A flat filter cassette stands upright in a pool robot, and no water may slip over its top edge. That edge is 253 mm long and 12 mm deep from front to back, and its two ends are rounded down at a radius of 4 mm. At the back of it a pull tab 60 mm wide and 2.5 mm thick stands up.

When the lid shuts, a rib 1.6 mm wide comes to rest 3.3 mm above the edge, along its whole length, 5 mm behind its front. Close that gap each time, for an owner who opens the lid after every clean. It is under 3 m of pool water in use and in warm air afterwards. Production is 20,000 a year.

The rib always stops at the same height, within moulding tolerances, so the seal must be thick and soft enough to absorb those without holding the lid open. Closed-cell foam does that and does not soak up water.

A strip 6 mm thick is pressed to 3.3 mm under the rib, a squeeze of 45%. One of 5 mm would be squeezed by 34%. If the gap came out 1 mm larger, it would still touch near the surface, but not at 3 m. There the water adds 0.3 bar, which can shrink so soft a foam to 77% of its volume and a 5 mm strip to 3.9 mm. That would leave 0.6 mm for the mouldings' tolerances and for the set that the foam takes in warm air under a shut lid, which is too little. The 6 mm strip is still 4.6 mm thick at 3 m when new. Such foam can keep a quarter of its squeeze as set, here 0.7 mm, and is then 4.1 mm thick at 3 m. So the gap may come out at most 0.8 mm too large, which must be measured on the first mouldings.

The strip is 8 mm wide. The rib meets it in the middle and has 3.2 mm of foam on each side, so a cassette that stands a little forward or back still seals. A wider strip would soon climb onto the pull tab, which starts 9.5 mm from the front. At 252.6 mm it runs the full length of the edge. Its ends overhang the rounded corners by 3.8 mm, and water can slip under them. Even if they are pressed down onto the corners, at least the last millimetre at each end falls short of the rib at 3 m. So the cassette's designer is asked to mould its two top corners square, instead of at a radius of 4 mm; the strip then lies flat to within 0.2 mm of each end. Until that is done, water can pass there.

It is cut from self-adhesive sheet on a steel-rule die, with 1 mm corners, and needs no groove or clip. The model below does not include the cassette.

The part in FreeCAD (millimetres):

```python
"""Filter seal. Its sticky underside lies on z = 0; the origin is its middle, 5 mm behind the front of the cassette's edge."""

import FreeCAD as App
import Part
from FreeCAD import Vector

FILTER_HALF = 126.5
FILTER_SEAL_W = 8
FILTER_SEAL_T = 6  # the rib presses it to 3.3; at 3 m the water can shrink it to 4.6


def filter_seal_shape():
    half = FILTER_HALF - 0.2
    seal = Part.makeBox(2 * half, FILTER_SEAL_W, FILTER_SEAL_T, Vector(-half, -FILTER_SEAL_W / 2, 0))
    upright = [e for e in seal.Edges if abs(e.CenterOfMass.z - FILTER_SEAL_T / 2) < 0.001]
    return seal.makeFillet(1, upright)


result = filter_seal_shape()
Part.show(result)
```
